- Corner joint at the rear of a construction-toy rover, where a level crossbar meets a leaning post that carries a turret.
- Datum: the axis of a 4.8 snap pin through the joint. The pin grips a hub 7.8 mm thick, with a 4.9 hole and a recess 6.2 x 0.8 at each face.
- Post and crossbar are cross axles, 4.7 over the tips, arms 1.88. Both lie in the hub's mid-plane and point at the pin's axis, 112.5° apart. Each ends 4.1 mm from that axis.
- Both axles are pushed in and pulled out by hand, and need about 8 mm of hold.
- The turret weighs about 20 g, 40 mm up the post, so its weight acts 15 mm to the side. It also sits about 16 mm forward, along the pin's axis.
- Indoors, 100,000 a year.

Two sockets at 112.5° are the difficulty, since a mould slide along each would need one at an odd angle. Only the post's arm gets a slide. It is round, 7.2 across, with four flutes.

The mould's two halves form the crossbar's socket, passing each other through windows taken in turn from above and below. That arm is therefore square in section, with a full-height cheek about 1.2 mm thick on each side of the windows. The cheeks carry the bending that the open windows can't.

Both sockets start 4 mm from the pin's axis and end at 12, so they hold nearly 8 mm of axle. They clear the axle all round and pinch two of its tips by 0.02, with a lead-in at the mouth. So fine a pinch needs a mould that holds 0.01; a plain mould's 0.1 would leave some axles loose and others stuck.

The hub is 7.4 across and 7.8 thick, as the snap pin asks. The turret's weight acts 22 mm away in all, a moment of only 0.2 x 22 = 4.4 N·mm, so moulded ABS is ample.

The part in build123d (millimetres):

```python
"""Wide connector. The whole arm, along x, carries the turret's post; the slanted one takes the crossbar.
The origin is the middle of the hub. z is the pin's axis, so above and below here are forward and aft on the rover."""

import math
from functools import cache
from build123d import *

PITCH = 8
BEAM_W = 7.4
BEAM_T = 7.8
HOLE_D, RECESS_D, RECESS_H = 4.9, 6.2, 0.8
AXLE_D = 4.7
CROSS_D, CROSS_ARM, BAR_HOLE = 4.8, 1.96, 3  # a cross hole clears an axle all round, and also grips a soft 3.2 rod
SNUG = 0.02
GRIP, LEAD = 2.9, 0.15  # the post's socket is straight for 2 * GRIP, the crossbar's for 1 more; then each opens by LEAD a side
ARM_D, ARM_L, SOCKET_AT, FLUTE_AT = 7.2, 12, 4, 2.1
DRAFT = 0.6
SLOPE = math.tan(math.radians(DRAFT))
SIDES = (-1, 1)  # below and above the parting
POST_LEAN = 22.5


def outline(points):
    """A face through the points, taken counter-clockwise."""
    area = sum(x0 * y1 - x1 * y0 for (x0, y0), (x1, y1) in zip(points, [*points[1:], points[0]]))
    return Face(Wire.make_polygon(points if area > 0 else points[::-1]))


def turned(profile):
    """A body of revolution about Z from (radius, z) points."""
    with BuildPart() as part:
        revolve(Plane.XZ * outline(profile), Axis.Z)
    return part.part


def drafted(face, root, tip, taper=DRAFT):
    """An outline at height root that narrows toward height tip: a rib from its root, a pocket from its mouth."""
    with BuildPart() as part:
        extrude(Plane.XY.offset(root) * face, abs(tip - root), dir=(0, 0, math.copysign(1, tip - root)), taper=taper)
    return part.part


def block(x0, x1, y0, y1, root, tip, taper=DRAFT):
    return drafted(outline([(x0, y0), (x1, y0), (x1, y1), (x0, y1)]), root, tip, taper)


def slab(face, thick):
    """An outline drafted both ways from the parting at z = 0."""
    with BuildPart() as part:
        add([drafted(face, 0, s * thick / 2) for s in SIDES])
    return part.part


def drum(d, length):
    top = d / 2 - SLOPE * length / 2
    return turned([(0, -length / 2), (top, -length / 2), (d / 2, 0), (top, length / 2), (0, length / 2)])


def rod(d, start, end):
    way = Vector(end) - Vector(start)
    return Solid.make_cylinder(d / 2, way.length, Plane(start, z_dir=way))


@cache
def cross(d, arm, bore=0, pinch=0):
    """A cross d over its tips; the arm along y may be shorter, pinch over its tips."""
    with BuildSketch() as sketch:
        add([Circle(over / 2, mode=Mode.PRIVATE) & Rectangle(d + 1, arm, rotation=angle, mode=Mode.PRIVATE) for over, angle in ((d, 0), (pinch or d, 90))])
        if bore:
            Circle(bore / 2)
    return sketch.sketch.face()


@cache
def cross_socket(depth, grip=GRIP, tight=SNUG):
    """A cross hole from its floor at z = 0 to its mouth at depth, with a lead-in. Only the ends of the arm along y grip."""
    snug, mouth = (cross(CROSS_D + more, CROSS_ARM + more, BAR_HOLE + more, AXLE_D - tight + more) for more in (0, 2 * LEAD))
    with BuildPart() as part:
        extrude(snug, grip, dir=(0, 0, 1))
        loft([Pos(0, 0, grip) * snug, Pos(0, 0, depth) * mouth], ruled=True)
    return part.part


@cache
def pin_hole(thick):
    """A round hole, drafted from its middle, with a recess at each end."""
    waist, step, end = HOLE_D / 2 - 0.01, thick / 2 - RECESS_H, thick / 2 + 0.5
    half = [(0, end), (RECESS_D / 2 + 0.01, end), (RECESS_D / 2 - 0.01, step), (waist + SLOPE * step, step)]
    return turned([*half, (waist, 0), *[(r, -z) for r, z in reversed(half)]])


ALONG_X = Plane.YZ.location


def flutes(length):
    """Four grooves along z, between the arms of a cross hole."""
    with BuildPart() as part:
        with BuildSketch():
            with GridLocations(2 * FLUTE_AT + 2, 2 * FLUTE_AT + 2, 2, 2):
                Rectangle(2, 2)
        extrude(amount=length)
    return part.part


@cache
def connector_arm():
    with BuildPart() as part:
        add(rod(ARM_D, (0, 0, 0), (ARM_L, 0, 0)))
        add(Pos(SOCKET_AT + 0.5, 0) * ALONG_X * flutes(ARM_L), mode=Mode.SUBTRACT)
        add(Pos(SOCKET_AT, 0) * ALONG_X * cross_socket(ARM_L - SOCKET_AT + 0.1, 2 * GRIP), mode=Mode.SUBTRACT)
    return part.part


def arm_windows(way):
    """Windows by turns from above (1) and below (-1), through which the mould's halves form a socket that no slide can reach."""
    third, half = (ARM_L - SOCKET_AT) / 3, CROSS_D / 2 + LEAD + 0.1
    return [block(SOCKET_AT + k * third - 0.1, SOCKET_AT + (k + 1) * third + 0.1 + (k == 2), -half, half, way * BEAM_T / 2, 0, 1) for k in ((0, 2) if way > 0 else (1,))]


@cache
def slanted_arm():
    """Square, with windows between two full-height cheeks that are twice as strong in bending as the axle"""
    half = BEAM_T / 2
    with BuildPart() as part:
        with BuildSketch(Plane.YZ.offset(SOCKET_AT - 1.5)):
            RectangleRounded(BEAM_T, BEAM_W, 1)
        extrude(amount=ARM_L)
        add(slab(outline([(SOCKET_AT - 1.3, -half), (ARM_L, -half), (ARM_L, half), (SOCKET_AT - 1.3, half)]), PITCH), mode=Mode.INTERSECT)
        add(rod(ARM_D, (0, 0, 0), (SOCKET_AT, 0, 0)))
        add(Pos(SOCKET_AT, 0) * ALONG_X * cross_socket(ARM_L - SOCKET_AT + 0.1, 2 * GRIP + 1), mode=Mode.SUBTRACT)
        add([*arm_windows(1), *arm_windows(-1)], mode=Mode.SUBTRACT)
    return part.part


def connector(*angles):
    with BuildPart() as part:
        add(drum(BEAM_W, BEAM_T))
        for angle in angles:
            add(Rot(0, 0, angle) * (slanted_arm() if angle % 90 else connector_arm()))
        add(pin_hole(BEAM_T), mode=Mode.SUBTRACT)
    return part.part


result = connector(0, -90 - POST_LEAN)
```
